Each suction pad of a stone lifter hangs from this part and turns by 90° about it. Heights are from the underside of the carrier's foot.
- Foot: 6 mm plate with a 16.25 mm hole. The part is fixed to it and must not turn loose.
- Under the foot: a 1 mm plastic disc, then the turning plate, nominally 10 mm but 9.2 to 10.8 as rolled, with a 22 mm hole.
- The pad's back lies 23 mm below the datum. It may rise by 3 mm and must be stopped there.
- Above the foot, a beam passes 22 mm over the datum. Spanners come in from the side only.
- Loads: 2650 N downward; with the slab upright, 1230 N sideways.
- The pad must turn by hand with little end play.
- Wet shop; 600 a year.

The part must clamp one plate and leave the next one free, so it needs a shoulder. A 21.9 mm shank carries the turning plate. It steps down to an M16 x 1.5 stud, and the nut pulls the step against the foot, not against the turning plate. On the stud's 167 mm², 2650 N is 16 MPa.

The stud is 20 mm long, 2 short of the beam. A 3 mm cross hole sits 1 mm above an 8 mm nut, for a pin that keeps the nut on. The pin alone would let the nut back off by that 1 mm, two thirds of a turn, and the part would turn in the foot; medium thread locker on the stud keeps the nut tight.

From shoulder to head there are 12.5 mm: disc, plate, a nominal 1 mm shim, and 0.5 for coatings and play. The shim is chosen to suit each plate. The head, 36 mm across, ends 20 mm below the datum, exactly where the rising pad has to stop. Two flats 30 mm apart hold it while the nut is tightened.

It is turned from C45, then milled, drilled and zinc-plated.

The part in OpenSCAD (millimetres):

```openscad
// Swivel pin. The origin is on the shoulder that the foot is clamped to.

$fn = 96;

SLAB_T = 30;
PAD_T = 8;
SEAL_T = 8;
PAD_Z = SLAB_T + SEAL_T;
PAD_TOP = PAD_Z + PAD_T;
CARRIER_T = 6;
BASE_T = 10;
SPRING_GAP = 12;
FLOAT = 3;
SWIVEL_D = 22;
SWIVEL_HEAD_D = 36;
SWIVEL_FLATS = 30;
SWIVEL_THREAD = 20;
SWIVEL_NUT_H = 8;
KEEPER_D = 3;
KEEPER_Z = CARRIER_T + SWIVEL_NUT_H + KEEPER_D / 2 + 1;  // clears the nut on a foot that is 0.5 over size, and coated
DISC_T = 1;
SWIVEL_SHIM_T = 1;
SWIVEL_UNDER = -DISC_T - BASE_T - SWIVEL_SHIM_T - 0.5;  // three coats, and 0.25 of end play
BASE_Z = PAD_TOP + SPRING_GAP;
FOOT_Z = BASE_Z + BASE_T + DISC_T;
M16_FINE = [16, 1.5];
SIDES = [-1, 1];
eps = 0.01;

r = SWIVEL_D / 2 - 0.05;
head = SWIVEL_HEAD_D / 2;
stud = M16_FINE[0] / 2;
under = SWIVEL_UNDER;
end = PAD_TOP + FLOAT - FOOT_Z;

// Revolves a profile of [radius, z] about z.
module turn(profile) {
    rotate_extrude() polygon(profile);
}

difference() {
    turn([[0, end], [head - 1, end], [head, end + 1], [head, under], [r, under], [r, 0],
          [stud, 0], [stud, SWIVEL_THREAD - 1], [stud - 1, SWIVEL_THREAD], [0, SWIVEL_THREAD]]);

    // for the pin that keeps the nut on
    translate([0, 0, KEEPER_Z])
        rotate([90, 0, 0])
            cylinder(d = KEEPER_D, h = SWIVEL_HEAD_D, center = true);

    // flats on the head
    for (side = SIDES)
        translate([side * (SWIVEL_FLATS + head) / 2, 0, (end + under) / 2])
            cube([head, SWIVEL_HEAD_D, under - end + 2 * eps], center = true);
}
```
